Between the first two joints of a robot arm, a hollow link turns the line of the arm from vertical to horizontal and hides the cable. With the lower joint's middle as datum and z up, that joint offers an upright spigot of 81.96 mm from z = 2 to 14, with six M4 radial threads at z = 8, and reaches 42 mm up inside the link, 81 mm across as far as z = 37; the upper joint's axis is horizontal at z = 125.5, its middle lies at x = 5.4, and its equal spigot points to -x, with a motor end 73 mm across reaching 41 mm in, and a circuit board behind it. Both joints are 91 mm across outside and covered by bands that end 15 mm from their middles; the link carries up to 74 N·m about the upper axis, indoors, and 30 are made a year.

A closed, curved shell with a mouth at each end cannot be milled in one piece, and thirty a year do not pay for a die. I have it sand cast in A356 with one core, supported through both mouths.

The wall is 3.4 mm. At the waist the section is about 34 × 76 mm, and 74 N·m gives some 10 MPa there, so filling the mould sets the wall, not strength. The flat sides keep a slight crown that serves as draft.

Only the necks are machined: bored 82 mm to slide over the spigots with 0.04 mm of play, and turned to 88.4 mm outside so that the bands lie flush. In the lower neck the boring bar runs on at 82 mm to z = 37: the cast room clears the joint's upper edge by only 0.8 mm at the front, and a sand core can lie that far off. It cuts only where the casting stands proud. Six countersunk M4 screws hold each neck radially. Between them the shell swings out to x = -46.5, behind the upper joint's motor and board, and returns to a full 91 mm round at each joint. The outside is painted, with the necks masked inside and out: a coat of some 0.05 mm a side would more than use up the play on the spigots.

CAD program (CadQuery, mm):

```python
"""Shoulder."""

import math
import cadquery as cq

CLEARANCE = {2: 2.4, 2.5: 2.9, 3: 3.4, 4: 4.5, 5: 5.5, 6: 6.6, 8: 9}
SHOULDER_RISE = 125.5
SHOULDER_OFFSET = 5.4
LINK_WALL, SEAM = 3.4, 0.4
SHOULDER_ROWS = [
    (45.5, 15.4, -45.5, 15.4, 45.5, 0.5, 2, 2), (45.5, 22, -45.5, 21, 45.5, 0.5, 2, 2), (45.5, 33, -45.5, 27, 45.5, 0.5, 2, 2),
    (42, 42, -46, 34, 45.5, 0.49, 2, 2), (26, 48, -46.5, 42, 44, 0.47, 2.4, 2), (6, 54, -46.5, 51, 42, 0.49, 2.5, 2.2),
    (-7, 62, -46.5, 62, 39, 0.5, 2.7, 2.7), (-13, 70, -46.5, 78, 38, 0.52, 3.3, 3), (-14, 75, -46.5, 100, 39, 0.52, 3.2, 3.4),
    (-14, 78, -46.5, 125, 41.5, 0.62, 3, 3.6), (-13.5, 79, -46, 150, 44, 0.55, 2.4, 2.9), (-13, 79.5, -39, 166.5, 45, 0.53, 2.2, 2.2),
    (-12, 80, -26, 171, 45.5, 0.5, 2, 2), (-11, 80, -16, 171, 45.5, 0.5, 2, 2), (-10, 80, -10, 171, 45.5, 0.5, 2, 2),
]
COLLAR_Z = 2
BAND, NECK, SPIGOT, RADIAL, RADIAL_Z = 15, 88.4, 82, 4, 8


def countersunk(origin, m, depth, sunk=0):
    """For ISO 10642, with the head's top at the place."""
    r, head = CLEARANCE[m] / 2, 1.12 * m
    return (
        cq.Workplane("XZ", origin=origin)
        .polyline([(sunk, 0), (sunk, head + sunk), (r - head, r), (-depth, r), (-depth, 0)])
        .close()
        .revolve(360, (0, 0, 0), (1, 0, 0))
    )


def section_points(row, count=32):
    """A full oval: part superellipse, part ellipse, so that the flat sides keep a crown, which is their draft."""
    xi, zi, xo, zo, half, widest, full_in, full_out = row
    inner, outer = cq.Vector(xi, 0, zi), cq.Vector(xo, 0, zo)
    centre, points = inner + (outer - inner) * widest, []
    for k in range(count):
        c, s = math.cos(math.tau * k / count), math.sin(math.tau * k / count)
        n = 2 + 1.9 * ((full_in if c > 0 else full_out) - 2)
        r = 0.4 + 0.6 * (abs(c) ** n + abs(s) ** n) ** (-1 / n)
        points.append(centre + ((inner if c > 0 else outer) - centre) * (abs(c) * r) + cq.Vector(0, half * s * r, 0))
    return points


def halved(rows):
    """The rows with one more between each two, on curves that never overshoot."""
    slope = lambda u, v: 2 * u * v / (u + v) if u * v > 0 else 0
    padded = [[2 * a - b for a, b in zip(rows[0], rows[1])], *rows, [2 * a - b for a, b in zip(rows[-1], rows[-2])]]
    out = [rows[0]]
    for four in zip(padded, padded[1:], padded[2:], padded[3:]):
        out += [tuple((b + c) / 2 + (slope(b - a, c - b) - slope(c - b, d - c)) / 8 for a, b, c, d in zip(*four)), four[2]]
    return out


def link_body(rows, wall=0):
    """One loft from socket to socket; with wall, the room inside it."""
    sections, wires = [section_points(row) for row in halved(rows)], []
    for k, points in enumerate(sections):
        n, middle = len(points), (points[0] + points[len(points) // 2]) * 0.5
        if wall and 0 < k < len(sections) - 1:
            along = [(b - p).normalized() + (p - a).normalized() for a, p, b in zip(sections[k - 1], points, sections[k + 1])]
            normals = [(points[(i + 1) % n] - points[i - 1]).cross(along[i]).normalized() for i in range(n)]
            points = [p - v * math.copysign(wall, v.dot(p - middle)) for p, v in zip(points, normals)]
        elif wall:
            points = [p - (p - middle).normalized() * wall for p in points]
        way = lambda i: ((points[(i + 1) % n] - points[i - 1]) * 8 - (points[(i + 2) % n] - points[i - 2])) * (1 / 12)
        quarters = [
            cq.Edge.makeSpline(
                [points[(a + i) % n] for i in range(n // 4 + 1)],
                tangents=[way(a), way((a + n // 4) % n)],
                parameters=list(range(n // 4 + 1)),
                scale=False,
            )
            for a in range(0, n, n // 4)
        ]
        wires.append(cq.Wire.assembleEdges(quarters))
    return cq.Solid.makeLoft(wires)


SHOULDER_SOCKETS = [
    cq.Location((0, 0, 0)),
    cq.Location((SHOULDER_OFFSET, 0, SHOULDER_RISE), (0, 1, 0), -90),
]

neck = (
    cq.Workplane("XZ")
    .polyline([
        (SPIGOT / 2, COLLAR_Z + 0.5), (SPIGOT / 2 + 0.5, COLLAR_Z), (NECK / 2, COLLAR_Z),
        (NECK / 2, BAND + SEAM + 1.5), (SPIGOT / 2, BAND + SEAM + 1.5),
    ])
    .close()
    .revolve(360, (0, 0, 0), (0, 1, 0))
)
screw = countersunk((NECK / 2 - 0.25, 0, RADIAL_Z), RADIAL, 4, 0.3)
neck_screws = cq.Compound.makeCompound(
    [screw.rotate((0, 0, 0), (0, 0, 1), 30 + 60 * k).val() for k in range(6)]
)

shell = cq.Workplane(obj=link_body(SHOULDER_ROWS)).cut(cq.Workplane(obj=link_body(SHOULDER_ROWS, LINK_WALL)))
for place in SHOULDER_SOCKETS:  # each neck slides over a cartridge's spigot, under the band
    shell = shell.union(cq.Workplane(obj=neck.val().moved(place)))
for place in SHOULDER_SOCKETS:
    shell = shell.cut(cq.Workplane(obj=neck_screws.moved(place)))

result = shell
```
